Once a stator is wound, each slot holds halves of two neighbouring coils with up to 220 V between them, and its mouth is still open toward the rotor. This part has to separate the coils and shut the mouth. The coils' faces keep at least 1.2 mm from the slot's middle plane on either side, between 24.5 and 32.9 mm out along each tooth's axis. Behind the lined tooth tips, whose backs lie at 24.15 mm, there is 0.37 mm of room under the coils; the tips reach 4.55 mm from their tooth's axis, and the teeth stand 30° apart. On the middle plane the lined slot ends at 34.4 mm. The stack is 59.5 mm long, and the part may stand out up to 3 mm at each end. It is pushed in endways and must endure 115 °C; 240,000 a year.

One folded strip does both jobs. I use 0.25 mm class F polyester laminate, cut flat and creased hot into a hat section.

The hat's crown stands between the coils as a doubled web, 2.2 mm over its outside, so it nearly fills the gap and puts two layers of film between the phases. It reaches out to 33.6 mm, past the last turn and short of the slot's end.

Its brims are feet that slide in under the coils. Each lies over the back of a tooth tip by about 0.8 mm, so the strip cannot fall through the mouth into the rotor, and the coils keep it from moving outward. Between the feet the film is unbroken, which shuts the mouth.

The length is 64.5 mm, 2.5 mm beyond the iron at each end, so the coils stay parted where they leave the slot. Varnish then fixes it.

CAD program (CadQuery, mm):

```python
"""Slot wedge. Slid in after winding, it shuts the slot's mouth and parts the two coils."""

import math
import cadquery as cq

SHEET = 0.35
SHEETS = 170
STACK_L = SHEET * SHEETS
TEETH = 12
TOOTH_W = 5.8
TIP_BACK = 23.9
TIP_R = 0.3
SLOT_R = 0.8
LINER_T = 0.25
LINER_CUFF = 2.5
WEDGE_W, WEDGE_TOP, WEDGE_R = 2.2, 33.6, 0.5


def lean(height, degrees):
    return height * math.tan(math.radians(degrees))


def turned(x, y, degrees):
    """The point turned about the motor's axis."""
    c, s = math.cos(math.radians(degrees)), math.sin(math.radians(degrees))
    return x * c - y * s, x * s + y * c


def across_slot(side):
    """Points beside the tooth on +x, mirrored to its neighbour, in the order in which a line round the slot meets them."""
    return [turned(x, -y, 360 / TEETH) for x, y in side[::-1]]


LINER_L = STACK_L + 2 * LINER_CUFF


def wedge_fold(depth=0):
    """Corners and radii of the wedge at a depth below its face toward the coils: a foot under each, and a doubled web between them."""
    half, x = 180 / TEETH, TIP_BACK + 2 * LINER_T - depth
    web = WEDGE_W / 2 - depth
    knee = lean(x, half) - web / math.cos(math.radians(half))
    side = [(x, TOOTH_W / 2 + SLOT_R), (x, knee), turned(WEDGE_TOP - depth, -web, half)]
    knee_r, top_r = TIP_R + depth, WEDGE_R + LINER_T - depth
    return [*side, *across_slot(side)], [knee_r, top_r, top_r, knee_r]


def folded_film(face, back):
    """The film lies between two folded lines, each given by its corners and radii."""
    film = cq.Workplane("XY").polyline(face[0] + back[0][::-1]).close().extrude(LINER_L)
    for corners, radii in (face, back):
        for (x, y), radius in zip(corners[1:-1], radii):
            fold = cq.selectors.NearestToPointSelector((x, y, LINER_L / 2))
            film = film.edges(fold).fillet(radius)
    return film


result = folded_film(wedge_fold(), wedge_fold(LINER_T))
```
